Background: a bought screw feeder, 2.9 kg, stands between two moving tables and must offer its screws at a set height. This piece carries it. Datum: on the machine's tabletop; x across, y to the rear.

- Below: four standoffs, 35 mm high, with M6 threads in their tops, at (±50, -20) and (±50, 208).
- Above: the feeder's flat base, 45 mm over the tabletop, covering x ±63 and y -9 to 197. It has M4 threads, 8 mm deep, at (±45, 15) and (±45, 175).
- Feeder and support lift off together, from above, for service.
- Free width between the moving parts: x ±75.
- The feeder may not sink more than 0.1 mm.
- 200 a year.

The heights leave 45 - 35 = 10 mm, so this is a 10 mm plate. 6061 in that thickness is stiff enough by far: 29 N in the middle of the 228 mm span sinks it 29 × 228³ / (48 × 69,000 × 10,833) = 0.01 mm.

It measures 130 × 248 mm. The length matters, because the M6 screws stand in front of and behind the feeder, where a key reaches them from above. Their 10.5 mm heads clear its ends by more than 5 mm. The front and rear edges lie 10 mm beyond the standoffs' axes, and the sides stay 10 mm inside the free width.

The feeder is screwed on first, by four M4 screws from below; the 35 mm space under the plate leaves room for their heads. All eight holes are plain clearance holes, 6.6 and 4.5 mm, so the plate is drilled and cut out in a single milling set-up. The corners have a 6 mm radius.

The model, in FreeCAD:

```python
"""Riser plate. x and y are the brief's; z = 0 is the plate's underside, 35 mm over the tabletop."""

import FreeCAD as App
import Part
from FreeCAD import Vector

BOTH = (-1, 1)
CLEARANCE = {3: 3.4, 4: 4.5, 5: 5.5, 6: 6.6, 8: 9}
RISER_T = 10
RISER_POSTS = [(s * 50, y) for s in BOTH for y in (-20, 208)]
PRESENTER_SCREWS = [(s * 45, y) for s in BOTH for y in (15, 175)]


def cleared(points, m, depth):
    return [Part.makeCylinder(CLEARANCE[m] / 2, depth, Vector(x, y, 0)) for x, y in points]


y0, y1 = RISER_POSTS[0][1] - 10, RISER_POSTS[1][1] + 10
plate = Part.makeBox(130, y1 - y0, RISER_T, Vector(-65, y0, 0))
corners = [e for e in plate.Edges if abs(e.CenterOfMass.z - RISER_T / 2) < 1e-6]
plate = plate.makeFillet(6, corners)
plate = plate.cut(cleared(RISER_POSTS, 6, RISER_T))
plate = plate.cut(cleared(PRESENTER_SCREWS, 4, RISER_T))

result = plate
Part.show(result)
```
